People stand next to this gripper, so its valves need a smooth cover without corners. Sixty a year.

Datum: centre of the deck, a plate 330 x 184 mm with 67 mm corners. On it stand an ejector, 120 x 40 and 50 high, centred at x = 50, and a valve block, 42 x 36 and 26 high, at x = -100. Three things rise through the cover on y = 0: a 28 mm post at x = -50, an air fitting 14 mm across at x = -88, up to 66 high, and a plug 12 mm across at x = -110, up to 54 high. A lead and a tube cross 80 mm above the deck; stay below them. The deck has M4 threads at x = ±70, y = ±85.5.

The ejector blows its exhaust under the cover. The cover carries no load but knocks, and every gram comes off the payload.

For a light, rounded shell at 60 a year, I vacuum form 2.5 mm ABS sheet over a male tool; an injection mould would cost far more than these numbers repay. The dome has about 1.6 times the area of its base, so the sheet thins there to about 1.5 mm on average, close to the 1.6 mm drawn. The top touches the tool first and stays nearer 2.5 mm; on a tool 75.4 mm high it ends at 77.9 mm at most, still below the lead and the tube. The foot of the sides and the rim form last and come out thinnest. The sides lean by about 9 degrees or more, so the shell lifts off the tool.

The dome is 77 mm high over the ejector and falls away toward the valve block. There the fitting and the plug stand out through it and can be connected with the hood on. It has no corners to catch a hand.

A flat rim follows the deck's outline. Beside the dome it is about 12 mm wide, room for the four M4 screws in 4.5 mm holes. The openings are 30, 17 and 15 mm, which leaves 1 to 1.5 mm round post, fitting and plug. Nothing rubs, and the exhaust air gets out through the gaps.

The part in build123d (millimetres):

```python
"""Hood."""

from math import copysign, cos, hypot, radians, sin, tan
from build123d import *

CLEAR = {3: 3.4, 4: 4.5, 5: 5.5, 6: 6.6, 8: 9, 10: 11, 12: 13.5}
POST_X = -50
POST_OD = 28
BODY_L, BODY_W, BODY_R = 330, 184, 67
AIR_X, PLUG_X = -88, -110
HOOD_T = 1.6
HOOD_ROWS = [(0, -156, 156, 80), (17, -151, 153, 77), (32, -128, 148, 72), (43, -84, 142, 67), (54, -38, 135, 61), (66, -9, 121, 51), (74, 9, 102, 37), (77, 22, 86, 25)]  # height, both ends, half width
HOOD_SCREWS = [(x, y) for x in (-70, 70) for y in (-85.5, 85.5)]


def outline(points, plane=Plane.XZ):
    """A face through (u, v) corners. A third number breaks that corner: a chamfer if positive, a radius if negative."""
    edges, ends = [], []
    for k, p in enumerate(points):
        a, b, c = (Vector(*q[:2]) for q in (points[k - 1], p, points[(k + 1) % len(points)]))
        u, v, size = (a - b).normalized(), (c - b).normalized(), p[2] if len(p) > 2 else 0
        half = radians(u.get_angle(v)) / 2
        back = size if size >= 0 else -size / tan(half)
        ends.append((b + u * back, b + v * back))
        if size > 0:
            edges.append(Edge.make_line(*ends[-1]))
        elif size < 0:
            edges.append(Edge.make_three_point_arc(ends[-1][0], b + (u + v).normalized() * (size - size / sin(half)), ends[-1][1]))
    edges += [Edge.make_line(p[1], q[0]) for p, q in zip(ends, ends[1:] + ends[:1]) if (p[1] - q[0]).length > 1e-6]
    return plane * Face(Wire.combine(edges)[0])


def holes(places, d, depth, sunk=0, blind=False):
    """Holes down from each place; with sunk, the 90 degree seat of an ISO 10642 screw of that size. A blind one ends in the drill's point."""
    head, rise = 1.12 * sunk, 0.14 * sunk  # the cone runs on above the head, where the wall curves up
    mouth = [(0, 3), (head + rise, 3), (head + rise, rise), (d / 2, d / 2 - head)] if sunk else [(0, 0), (d / 2, 0)]
    tool = Solid.revolve(outline(mouth + [(d / 2, -depth), (0, -depth - 0.3 * d * blind)]), 360, Axis.Z)
    with Locations(*places):
        add(tool, mode=Mode.SUBTRACT)


def smooth(rows, count):
    """Rows at even steps of the first number, on curves that pass through the given rows and never overshoot them."""
    rates = [[(v - u) / (b[0] - a[0]) for u, v in zip(a, b)] for a, b in zip(rows, rows[1:])]
    slopes = [rates[0], *([2 * p * q / (p + q) if p * q > 0 else 0 for p, q in zip(a, b)] for a, b in zip(rates, rates[1:])), rates[-1]]
    out = []
    for i in range(count):
        x = rows[0][0] + (rows[-1][0] - rows[0][0]) * i / (count - 1)
        k = max(j for j in range(len(rows) - 1) if rows[j][0] <= x + 1e-9)
        h = rows[k + 1][0] - rows[k][0]
        t = (x - rows[k][0]) / h
        out.append([(1 + 2 * t) * (1 - t) ** 2 * a + t * (1 - t) ** 2 * h * p + t * t * (3 - 2 * t) * b + t * t * (t - 1) * h * q for a, b, p, q in zip(rows[k], rows[k + 1], slopes[k], slopes[k + 1])])
    return out


def at_xy(points, z, up=True):
    return [Pos(x, y, z) * Rot(0 if up else 180, 0, 0) for x, y in points]


def hood_body(wall=0):
    """The dome, outside or less its wall, lofted through level outlines."""
    rows, wires = [row[1:] for row in smooth([(k, *row) for k, row in enumerate(HOOD_ROWS)], 29)], []
    for i, (z, x0, x1, half) in enumerate(rows):
        a, b = rows[max(i - 1, 0)], rows[min(i + 1, len(rows) - 1)]
        lean = [(q - p) / (b[0] - a[0]) for p, q in zip(a[1:], b[1:])]
        drop = wall * z / rows[-1][0]
        less = [wall * hypot(1, s) - abs(s) * drop for s in lean]
        x0, x1, half, power = x0 + less[0], x1 - less[1], half - less[2], 2 / 2.8
        points = [((x0 + x1) / 2 + (x1 - x0) / 2 * copysign(abs(cos(t)) ** power, cos(t)), half * copysign(abs(sin(t)) ** power, sin(t)), z - drop) for t in (radians(15 * n + 7.5) for n in range(24))]
        wires.append(Wire([Edge.make_spline(points, periodic=True, parameters=list(range(25)))]))
    return Solid.make_loft(wires)


HOOD_HOLES = [(POST_X, POST_OD + 2), (AIR_X, 17), (PLUG_X, 15)]

with BuildPart() as hood:
    add(hood_body())
    with BuildSketch():
        RectangleRounded(BODY_L, BODY_W, BODY_R)
    extrude(amount=HOOD_T)
    add(hood_body(HOOD_T), mode=Mode.SUBTRACT)
    for x, d in HOOD_HOLES:
        holes([Pos(x, 0, 70)], d, 60)
    holes(at_xy(HOOD_SCREWS, HOOD_T), CLEAR[4], HOOD_T)

result = hood.part
```
